- Carries a toothed-belt pulley for a robot's wrist, so that the motor's own shaft sees only torque.
- Datum: the outer face of the rear bearing; z runs toward the pulley.
- Two ball bearings, 10×30×9 mm, outer faces at z = 0 and 34; their outer rings are held there by a circlip behind and a shoulder in front.
- Coupling: bore 10 mm, 20 mm deep, mouth at z = −4; key 3×3×10 centred at z = −15.
- Pulley: bore 10 mm, from z = 34 to 59; the same key centred at z = 41; belt centred at z = 50.5.
- Belt pull 300 N, torque 3 N m at peak, up to 5,300 rpm.
- 40 a year.

All the bores are 10 mm, so the shaft is 10 mm from end to end with a single collar. It is 82 mm long: flush with the pulley's end, and 1 mm short of the bottom of the coupling's bore.

The collar is 13 mm in diameter and 16 mm long. It fills the gap between the inner rings and fixes the shaft both ways.

The belt pulls 21 mm beyond the front bearing's middle: 300×21/(π×10³/32) = 64 MPa of bending, with about 15 MPa of shear from torque. 42CrMo4 carries that in rotation, and its hard-wearing surface suits the ground seats.

The collar bars the way, so the shaft is turned from both ends, out of 14 mm bar. The two key seats are milled 1.8 mm deep, and the journals are ground.

The model, in OpenSCAD:

```openscad
/* Pulley shaft. The brief's datum, the outer face of the rear bearing, lies at z = -6 here; z runs the same way. */

$fn = 96;

KEY_W = 3;
KEY_L = 10;
KEY_SEAT = 1.8;

SHAFT_D = 10;
PULLEY_W = 12;
PULLEY_RIM = 1.5;

A4_DRIVER_HUB_L = 9;
A4_DRIVER_SCREW_Z = 5;
A4_DRIVER_LENGTH = A4_DRIVER_HUB_L + PULLEY_RIM + PULLEY_W;

COUPLING_STEP = 20;
COUPLING_SCREW_Z = 11;
DRIVER_BEARING_W = 9;  // 6200
DRIVER_MOUTH = -10;  // the coupling ends where the bearings' seat begins
CIRCLIP_ROOM = 4;
DRIVER_Z = [DRIVER_MOUTH + CIRCLIP_ROOM, 28];  // the outer faces of the two bearings
DRIVER_COLLAR = [13, DRIVER_Z[0] + DRIVER_BEARING_W, DRIVER_Z[1] - DRIVER_BEARING_W];  // diameter, from, to

SHAFT_Z = [DRIVER_MOUTH + 1 - COUPLING_STEP, DRIVER_Z[1] + A4_DRIVER_LENGTH + PULLEY_RIM + 1];
KEYS_Z = [DRIVER_MOUTH - COUPLING_SCREW_Z, DRIVER_Z[1] + A4_DRIVER_SCREW_Z + 2];

// A diameter with a lead-in at both ends.
module journal(d, z0, z1, lead = 0.4) {
    rotate_extrude()
        polygon([
            [0, z0], [d / 2 - lead, z0], [d / 2, z0 + lead],
            [d / 2, z1 - lead], [d / 2 - lead, z1], [0, z1]
        ]);
}

module collar(d, z0, z1) {
    translate([0, 0, z0])
        cylinder(d = d, h = z1 - z0);
}

// A round-ended key along z, its underside at x = 0.
module key() {
    rotate([90, 0, 90])
        linear_extrude(KEY_W)
            hull()
                for (side = [-1, 1])
                    translate([0, side * (KEY_L - KEY_W) / 2])
                        circle(d = KEY_W);
}

difference() {
    union() {
        journal(SHAFT_D, SHAFT_Z[0], SHAFT_Z[1]);
        collar(DRIVER_COLLAR[0], DRIVER_COLLAR[1], DRIVER_COLLAR[2]);
    }
    for (z = KEYS_Z)
        translate([SHAFT_D / 2 - KEY_SEAT, 0, z])
            key();
}
```
